In a glider's buoyancy engine, this part joins pump, outer bladder and return valve. It bolts to the aft face of the oil reservoir: x = 0 there, aft positive; y to starboard.
- Reservoir: four M4 threads at y = ±10, z = ±10; return hole of 3 mm at y = -19, z = 0.
- Bladder line: a loose tube on the x axis, 9.9 in diameter with an O-ring. Its tip is at x = 13.5 and its 12 mm shoulder at x = 24.5. It must be able to tilt slightly.
- Pump line: a check valve at y = +19, M8×1, shank 7, sealing on its face.
- Return: a cartridge valve at y = -19, M10×1, thread 7, sealing on its face. Its 5.9 nose, with an O-ring, reaches 22.5 beyond the face. Oil enters its side and leaves by the nose.
- Up to 10.1 MPa of oil on all but the return side.
- 30 a year.

Pump, bladder and valve must share one pressure space, and a drilled block gives that without pipes. It is milled from 6061-T6, 24 × 56 × 30 mm.

The three ports open aft in a row. A 4.2 mm gallery, drilled from the starboard side at x = 9, links them, and a sealing screw closes its M5 mouth.

The bladder tube slides in a reamed 10 mm bore, 17.5 deep, which leaves 7 mm beyond its tip, so the tube can't cover the gallery. The pressure there pushes the block on to the reservoir, not off it.

The return valve has a 9 mm chamber and then a reamed 6 mm seat with a lead-in for the nose's O-ring. Thread, chamber and seat are cut in one set-up so that they line up. A shallow recess on the front face takes an O-ring round the return hole.

The thinnest wall of that chamber is 4.5 mm, where 10.1 MPa gives about 17 MPa of hoop stress.

The part in CadQuery (millimetres):

```python
"""Valve block. Here x counts aft from the glider's nose: the brief's x = 0, the reservoir's aft face, is CUP_BACK = 1269. y and z are the brief's."""

import cadquery as cq

CLEARANCE = {4: 4.5}  # ISO 273, medium

AFT_JOINT = 1259
SPIGOT = 25
DECK_FRONT = AFT_JOINT - SPIGOT - 5

STROKE = 64
FLANGE = 6
CUP_FRONT = DECK_FRONT - FLANGE
CROWN_PLATE = 2
CUP_FLOOR = CUP_FRONT + CROWN_PLATE + STROKE / 2
CUP_BACK = CUP_FLOOR + 12
BLOCK, BLOCK_HALF, BLOCK_HEIGHT, VALVE_Y, GALLERY_D = 24, 28, 30, 19, 4.2
BLOCK_BACK, GALLERY_X = CUP_BACK + BLOCK, CUP_BACK + 9
STAB_D = 10
STAB_DEPTH = 17.5
VALVE_SEAT_D = 6
VALVE_SEAT_MOUTH = 7
CHECK_PORT, SOLENOID_PORT = (VALVE_Y, 0), (-VALVE_Y, 0)
PORT_PITCH, PORT_DEPTH = 1, 8.5

block = cq.Workplane("XY", origin=(CUP_BACK, 0, 0)).box(
    BLOCK, 2 * BLOCK_HALF, BLOCK_HEIGHT, centered=(False, True, True)
)

# Screw holes, stab bore and the two valve ports, from the aft face
block = (
    block.copyWorkplane(cq.Workplane("YZ", origin=(BLOCK_BACK, 0, 0)))
    .rarray(20, 20, 2, 2)
    .hole(CLEARANCE[4])
    .pushPoints([(0, 0)])
    .cskHole(STAB_D, STAB_D + 1.4, 90, depth=STAB_DEPTH)
    .pushPoints([CHECK_PORT])
    .hole(8, PORT_DEPTH)
    .pushPoints([CHECK_PORT])
    .hole(8 - PORT_PITCH, PORT_DEPTH + 2 * PORT_PITCH)
    .pushPoints([CHECK_PORT])
    .hole(5, STAB_DEPTH)
    .pushPoints([SOLENOID_PORT])
    .hole(10, PORT_DEPTH)
    .pushPoints([SOLENOID_PORT])
    .hole(9, STAB_DEPTH)
)

# Valve seat, in the floor of the solenoid's bore
block = (
    block.copyWorkplane(cq.Workplane("YZ", origin=(BLOCK_BACK - STAB_DEPTH, 0, 0)))
    .pushPoints([SOLENOID_PORT])
    .cskHole(VALVE_SEAT_D, VALVE_SEAT_MOUTH, 60)
)

# Return recess, in the fore face
block = block.cut(
    cq.Workplane("YZ", origin=(CUP_BACK, -VALVE_Y, 0)).circle(9.5 / 2).extrude(1.2)
)

# Gallery, with its tapped mouth; it ends inside the solenoid's bore
block = (
    block.copyWorkplane(cq.Workplane("ZX", origin=(GALLERY_X, BLOCK_HALF, 0)))
    .pushPoints([(0, 0)])
    .hole(5, 7.2)
    .pushPoints([(0, 0)])
    .hole(GALLERY_D, BLOCK_HALF + VALVE_Y - 2)
)

result = block
```
